A fitter should be able to read a fuse's label without taking off its cover. The cover's front therefore needs a clear pane, fixed for good.

- The front is a 2 mm polycarbonate wall with an opening of 23.5 × 34.5 mm, corner radius 0.8 mm. The pane ends flush with its outer face.
- It is put in from behind. The room there is 31 × 54 mm, centred on the opening.
- The largest fuse, a cylinder 32 mm across that stands upright behind the opening, comes within 1.5 mm of the wall's rear face.
- The fuse is live at 690 V, so no gap may let anything through.
- Hands press on it now and then. The cabinet is dry and the fuse runs warm.
- 80,000 a year.

The 1.5 mm between wall and fuse sets the form: a plug that fills the opening, with a thin flange behind. The flange is 1.2 mm thick, which leaves 0.3 mm to the largest fuse. It overlaps the wall by 2 mm all round, enough for an ultrasonic weld and to cover the gap round the plug. With a flat flange the pane would not hold or seal reliably, so the flange's front face carries a ridge that melts in the weld. It runs all round, midway across the overlap, 0.4 mm high and 0.5 mm wide at its foot. Its section of 0.11 mm² spreads over the 2 mm as a film of less than 0.06 mm. That sets the pane back by as much, and of the 0.3 mm to the largest fuse 0.24 mm remains.

Clear polycarbonate, V0, welds to the front and stands up to knocks. It is moulded in a polished tool.

The plug measures 23.3 × 34.3 mm, so it has 0.1 mm on each side at the rear and a little more at the front, where its 2° draft narrows it. Solid, plug and flange together would be 3.2 mm thick and could sink and blur the view. They are hollowed from behind to leave a pane of 1.3 mm, close to the flange's thickness. The gate sits on the flange, where the wall hides its mark.

The model, in OpenSCAD:

```openscad
// Window. The origin lies on the opening's centre line, 78 mm behind the wall's outer face; z points up.

$fn = 96;

DRAFT = 2;
WALL = 2;
COVER_FRONT = 78;
WINDOW_W = 23.5;
WINDOW_H = 34.5;
RIDGE_H = 0.4;
RIDGE_W = 0.5;
RIDGE_TIP = 0.05;
eps = 0.01;

floor_z = COVER_FRONT - WALL;

// Rounded block from start to end; it narrows on the way by the draft.
// over lengthens it backwards from start, along the same slope.
module prism(start, end, w, h, r, draft = DRAFT, over = 0) {
    hull()
        for (x = [-1, 1], y = [-1, 1])
            translate([x * (w / 2 - r), y * (h / 2 - r), start - over])
                cylinder(
                    h = end - start + over,
                    r1 = r + over * tan(draft),
                    r2 = r - (end - start) * tan(draft)
                );
}

// Ridge that melts in the weld, midway across the flange's overlap with the wall
module ridge() {
    w = WINDOW_W + 2;
    h = WINDOW_H + 2;
    slope = atan((RIDGE_W - RIDGE_TIP) / 2 / RIDGE_H);
    difference() {
        prism(floor_z, floor_z + RIDGE_H, w + RIDGE_W, h + RIDGE_W, 1 + RIDGE_W / 2, draft = slope, over = eps);
        prism(floor_z, floor_z + RIDGE_H + eps, w - RIDGE_W, h - RIDGE_W, 1 - RIDGE_W / 2, draft = -slope, over = 2 * eps);
    }
}

// The front faces -y
rotate([90, 0, 0])
difference() {
    union() {
        prism(floor_z - 1.2, floor_z, WINDOW_W + 4, WINDOW_H + 4, 1, draft = 0);
        prism(floor_z, COVER_FRONT, WINDOW_W - 0.2, WINDOW_H - 0.2, 0.8, over = eps);
        ridge();
    }
    prism(floor_z - 1.2, COVER_FRONT - 1.3, WINDOW_W - 2.8, WINDOW_H - 2.8, 0.5, over = eps);
}
```
